Design the thigh of a tabletop walking robot: one part that holds the hip servo and the knee servo rigidly to each other.

Datum: the hip axis, x along the hip servo's case toward its tail, y toward the front of the leg, in mm.

- Both cases are 40.5 long along their axes and 20 thick, and reach 30 from the axis to the tail.
- Case holes for 2 mm tapping screws, from each servo's own axis: (20.3, ±7) on the driven face, (27.5, ±7.5) on the other.
- The knee axis is at (63.3, -12.3), and its servo's tail points 115° from x toward y.
- Keep 14 round each axis free for turning discs and the neighbouring links.
- Each servo gives up to 1.67 N m.
- The driven faces point outward on both legs, so left and right are mirrored. One part number for both is wanted.
- 2,000 a year; the knees take the falls.

Two servos side by side in one plane call for a plate on each face and something to join the plates. I fold all three from one piece of 1.52 mm 5052-H32: a U, 40.9 mm wide inside, with its base across the front as a knee cap. Two bends and a laser-cut outline suit 2,000 a year.

The cap runs from 15 to 41 mm along the thigh, with its outer face 15 mm ahead of the hip axis. It stands 3.5 mm clear of the hip servo. The knee servo's tail reaches further forward than the cap; there the sides stand 1 mm past the case, so they meet the table first.

Both sides carry both hole patterns. The driven face is on the left in one leg and on the right in the other, so the same bracket serves either.

The sides are narrowest between the servos, about 15 mm. Even with two screw holes taken off, two strips of 10.5 mm remain: 1,670 / (2 x 1.52 x 10.5² / 6) = 30 MPa at stall, far below yield. Their ends stop at least 15 mm from each axis.

CAD program (build123d, mm):

```python
"""Thigh bracket. Joins the hip pitch and knee servos. Knee cap on z = 0, y = 0 level with the hip axis."""

from build123d import *

SHEET = 1.52  # 0.060 inch stock
BEND_R = 1.52
OUTER_R = SHEET + BEND_R
CORNER_R = 1.5
SCREW_HOLE = 2.4  # clearance for 2 mm screws
SLIP = 0.2  # a side, between a bracket and what it straddles: coat and bend tolerance; the screws spring the cheeks home
CASE_TAIL = 30
CASE_WIDE = 20
CASE_HIGH = 40.5
CASE_FACE = CASE_HIGH / 2
TAIL_PAIR = [(27.5, -7.5), (27.5, 7.5)]
HORN_PAIR = [(20.3, -7), (20.3, 7)]  # horn (driven) face, 14 across
CASE_HALF = CASE_FACE + SLIP + SHEET  # over a bracket that straddles the case
THIGH = 64.5
HIP_LEAN, KNEE_LEAN = 11, 54  # of the two servos, from the line between their axes
CAP_OUT, CAP_FROM, CAP_TO = 15, 15, 41  # knee cap, from the hip servo's axis
THIGH_MARGIN = 3.2


def toward(angle):
    """The base face, with x turned toward one of its edges."""
    return Plane.XY.rotated((0, 0, angle))


def fold(face, reach, angle, *spans):
    """Bends the sheet on a face at x = reach, over spans (y from, y to); gives the plane of the face beyond the bend."""
    with BuildSketch(Plane(face.from_local_coords((reach, 0, 0)), face.y_dir, face.x_dir)) as section:
        for start, end in spans:
            with Locations((start, 0)):
                Rectangle(end - start, SHEET, align=Align.MIN)
    centre = face.from_local_coords((reach, 0, OUTER_R if angle > 0 else -BEND_R))
    axis = Axis(centre, -face.y_dir if angle > 0 else face.y_dir)
    revolve(section.sketch, axis, abs(angle))
    rise = OUTER_R if angle > 0 else -BEND_R
    return Plane(face.location * Pos(reach, 0, rise) * Rot(0, -angle, 0) * Pos(0, 0, -rise))


def outline(points, radius, sharp=()):
    """A polygon with its corners rounded, but for those with the numbers given."""
    with BuildSketch() as shape:
        with BuildLine():
            Polyline(*points, close=True)
        make_face()
        corners = [Vector(p) for k, p in enumerate(points) if k not in sharp]
        fillet([v for v in shape.vertices() if any((Vector(v) - c).length < 0.01 for c in corners)], radius)
    face = shape.face()
    return face if face.normal_at().Z > 0 else -face


def holes(points, d=SCREW_HOLE):
    """Round holes in the sketch at hand."""
    with Locations(*points):
        Circle(d / 2, mode=Mode.SUBTRACT)


KNEE_IN_THIGH = Rot(0, 0, -HIP_LEAN) * Pos(THIGH, 0) * Rot(0, 0, 180 - KNEE_LEAN)


def on_knee(points):
    return [tuple((KNEE_IN_THIGH * Pos(x, y)).position)[:2] for x, y in points]


flat = CAP_OUT - OUTER_R
edge = CASE_WIDE / 2 + 1
low, tail = HORN_PAIR[0][0] - THIGH_MARGIN - 1, CASE_TAIL + 1
corners = [(CAP_FROM, flat), (CAP_FROM, -edge), (tail + 2, -edge), *on_knee([(low, edge), (low, -edge), (tail, -edge)]), (CAP_TO, flat)]
pattern = TAIL_PAIR + HORN_PAIR
with BuildPart() as bracket:
    with BuildSketch():
        with Locations((0, (CAP_FROM + CAP_TO) / 2)):
            Rectangle(2 * (CASE_HALF - OUTER_R), CAP_TO - CAP_FROM)
    extrude(amount=SHEET)
    for side, way in ((0, 1), (180, -1)):
        with BuildSketch(fold(toward(side), CASE_HALF - OUTER_R, 90, sorted((way * CAP_FROM, way * CAP_TO)))):
            add(outline([(flat - out, way * along) for along, out in corners], CORNER_R, sharp=(0, len(corners) - 1)))
            holes([(flat - out, way * along) for along, out in pattern + on_knee(pattern)])
        extrude(amount=SHEET)

result = bracket.part
```
